Design the hinge pin on which a stand's outrigger swings. From the top down it passes a 20 mm deck, a welded gap of 100 ± 1.3 mm holding the outrigger's 97 mm high block, which is shimmed from below to 0.2 mm of play, and a 15 mm fork plate, all bored 25 mm. The floor is 80 mm below the fork plate, and the space above the deck is open. At worst the outrigger's tipping moment loads the pin with 29 kN one way at the deck and 29 kN the other way at the fork plate, plus 13 kN sideways. It must not drop out or work upward, yet it should come out with hand tools. Yearly need: 800, for indoor use.

Shear and bending at the faces of the block decide the pin. The two forces combine to √(29² + 13²) = 32 kN, or 66 MPa of shear on a 24.9 mm shank. With the force 10 mm away, in the middle of the deck, bending reaches about 210 MPa. At the fork plate it is worse: in the widest gap, shims and play keep the block 101.3 − 97 = 4.3 mm off the plate, so the force is 7.5 + 4.3 = 11.8 mm away and bending reaches about 250 MPa. C45 bar, which yields above 300 MPa, carries that, where mild steel would yield.

I turn the shank to 24.9 mm, 0.1 under the bores, so the outrigger swings freely. A 34 mm head, 5 mm thick, rests on the deck, with two flats 30 mm apart for a spanner. Below, the pin steps down to an M20 thread for a nut. The shank's full length is 134 mm, 1 mm short of the nominal 135 mm stack, so the nut seats on the fork plate and not on the pin's shoulder. Only at the narrowest gap, where the stack is 133.7 mm, does the nut stop on the shoulder, and the pin then has a harmless 0.3 mm of play. A relief groove lets the threading tool run out.

A plain nut would work loose here, and tightening it hard is no cure: that would draw the fork plate up through the 0.2 mm of play and pinch the block. So the nut is run up only until it touches, and secured with medium-strength threadlocker on a clean, oil-free thread. A spanner can still break it loose, and it takes fresh threadlocker each time it goes back on.

The part in build123d (millimetres):

```python
"""Pivot pin."""

from build123d import *

ORIGIN = Location()


def lift(z):
    return Pos(0, 0, z)


def grid(dx, dy):
    return tuple(dict.fromkeys((x * dx / 2, y * dy / 2) for x, y in ((1, 1), (-1, 1), (-1, -1), (1, -1))))


BEAM_H = 100
DECK_T = 20
FORK_T = 15
PIVOT_D = 25
PIVOT_GRIP = DECK_T + BEAM_H + FORK_T


def outline(points):
    """A face through (x, y) or (x, y, corner radius)."""
    face = Face(Wire.make_polygon([p[:2] for p in points]))
    for x, y, radius in (p for p in points if len(p) > 2):
        face = face.fillet_2d(radius, [face.vertices().sort_by_distance((x, y, 0))[0]])
    return face if face.normal_at().Z > 0 else -face


def rectangle(width, height, radius=0):
    return outline([(x, y, radius) if radius else (x, y) for x, y in grid(width, height)])


def prism(face, z0, z1, on=ORIGIN, taper=0, mode=Mode.ADD):
    """Extrudes a sketch from z0 to z1 over a face; with a taper it narrows toward z1."""
    if taper:
        drafted = Solid.extrude_taper(face, (0, 0, abs(z1 - z0)), taper)
        add(on * lift(z0) * (drafted if z1 > z0 else drafted.mirror(Plane.XY)), mode=mode)
    else:
        extrude(on * lift(min(z0, z1)) * face, abs(z1 - z0), dir=on.z_axis.direction, mode=mode)


def turned(points, on=ORIGIN, mode=Mode.ADD):
    """Revolves (radius, z) points about the z axis of a face."""
    revolve(on * Plane.XZ.location * outline(points), on.z_axis, mode=mode)


# The nut is run up until it touches the fork plate, and held with medium-strength threadlocker
PIVOT_PIN = [(0, -PIVOT_GRIP - 22), (8.2, -PIVOT_GRIP - 22), (10, -PIVOT_GRIP - 20.2), (10, -PIVOT_GRIP - 4), (8.2, -PIVOT_GRIP - 4), (8.2, 1 - PIVOT_GRIP), (PIVOT_D / 2 - 1, 1 - PIVOT_GRIP),
             (PIVOT_D / 2 - 0.05, 2 - PIVOT_GRIP), (PIVOT_D / 2 - 0.05, 0), (17, 0), (17, 4), (16, 5), (0, 5)]
PIN_FLATS = 30

with BuildPart() as pin:
    turned(PIVOT_PIN)
    prism(rectangle(PIN_FLATS, 40), -2 * PIVOT_GRIP, 5, mode=Mode.INTERSECT)

result = pin.part
```
